Design the loose tray that catches waste solvent under a row of ten extraction cartridges. It rides on a table that moves front to back at up to 300 mm/s, and a user lifts it out to empty it.

It stands in a pocket 261 mm long and 131 mm wide, with 6.5 mm corners and 9 mm deep. Take the middle of the pocket's floor as datum. The rim round the pocket is 12 mm wide at the ends; above it the tray may overhang. Racks stand 76 mm in front of the datum. The drip points are 80 mm above the floor, in a line parallel to the long side, from 95.3 mm left of the datum to 124.3 mm right. The table brings the tray's middle under that line.

It must carry a litre without slopping over. The liquids are methanol, acetonitrile and ethyl acetate at room temperature. We need twenty a year.

Twenty trays a year don't pay for an injection mould, so I form them from HDPE sheet, which stands up to these solvents in short contact. Forming wants draft and round corners: the walls lean 4° and the outside corners have a 5 mm radius. The walls are drawn as 1.8 mm. The surface is about 2.1 times the plan area, so the sheet starts near 4 mm; the corners will come out thinner.

The bottom is 258 x 127.6 mm and drops into the pocket with about 1 mm a side at its rim. Inside, the end wall stands 127 mm from the middle, so the last drip at 124.3 still falls into the well.

At 23 mm up, each end steps out by about 15 mm, to a mouth of 296 x 136 mm. The steps add volume and hang 14 mm above the pocket's rim, where fingertips can lift. The tray is 60 mm high and holds about 2.1 litres to the brim; one litre stands some 28 mm below it. The table's hard stop sets this height: the litre is 30 mm deep, and stopped dead from 300 mm/s it climbs the front or rear wall by about 0.3 x √(0.030 / 9.81) = 0.017 m, or 17 mm, with crests above that. A 46 mm wall would leave 14 mm above the litre, and slop over by 3 mm or more. The 60 mm wall leaves 11 mm for the crests, and its rim passes 20 mm below the drip points. Whether it holds a litre in a hard stop has to be tested.

The model, in FreeCAD:

```python
"""Waste tray."""

import math
import FreeCAD as App
import Part
from FreeCAD import Vector

TRAY_TOP = (296, 136)
TRAY_BOTTOM_L = 258
TRAY_H = 60  # leaves 28 mm above a litre, which surges when the table stops hard
TRAY_STEP = 23
TRAY_WALL, TRAY_R, TRAY_DRAFT = 1.8, 5, 4


def tray_form(inset):
    """The tray's outside, or its inside at an inset of one wall; it runs on above the rim."""
    lean, high = math.tan(math.radians(TRAY_DRAFT)), TRAY_H + 2 * TRAY_R
    length, width = (lambda z, size=size: size / 2 - (TRAY_H - z) * lean - inset for size in TRAY_TOP)
    well = lambda z: TRAY_BOTTOM_L / 2 + z * lean - inset
    step = TRAY_STEP + inset

    half = [(well(inset), inset), (well(step), step), (length(step), step), (length(high), high)]
    side = half + [(-x, z) for x, z in half[::-1]]
    wire = Part.makePolygon([Vector(x, -TRAY_TOP[1], z) for x, z in side + side[:1]])
    form = Part.Face(wire).extrude(Vector(0, 2 * TRAY_TOP[1], 0))
    corners = [e for e in form.Edges
               if abs(abs(e.CenterOfMass.x) - well(step)) < 0.01 and abs(e.CenterOfMass.z - step) < 0.01]
    form = form.makeFillet(TRAY_R - TRAY_WALL + inset, corners)

    end = [(-width(0), 0), (width(0), 0), (width(high), high), (-width(high), high)]
    wire = Part.makePolygon([Vector(-TRAY_TOP[0], y, z) for y, z in end + end[:1]])
    form = form.common(Part.Face(wire).extrude(Vector(2 * TRAY_TOP[0], 0, 0)))

    tangent = lambda edge: (edge.Length > width(0)
                            and abs(abs(edge.CenterOfMass.x) - well(step)) < TRAY_R
                            and abs(edge.CenterOfMass.z - step) < TRAY_R
                            and abs(edge.CenterOfMass.y) < 1)
    return form.makeFillet(TRAY_R - inset,
                           [e for e in form.Edges if e.CenterOfMass.z < high - 0.01 and not tangent(e)])


tray = tray_form(0).cut(tray_form(TRAY_WALL))
above = Part.makeBox(2 * TRAY_TOP[0], 2 * TRAY_TOP[1], TRAY_H, Vector(-TRAY_TOP[0], -TRAY_TOP[1], TRAY_H))
tray = tray.cut(above)

result = tray
Part.show(result)
```
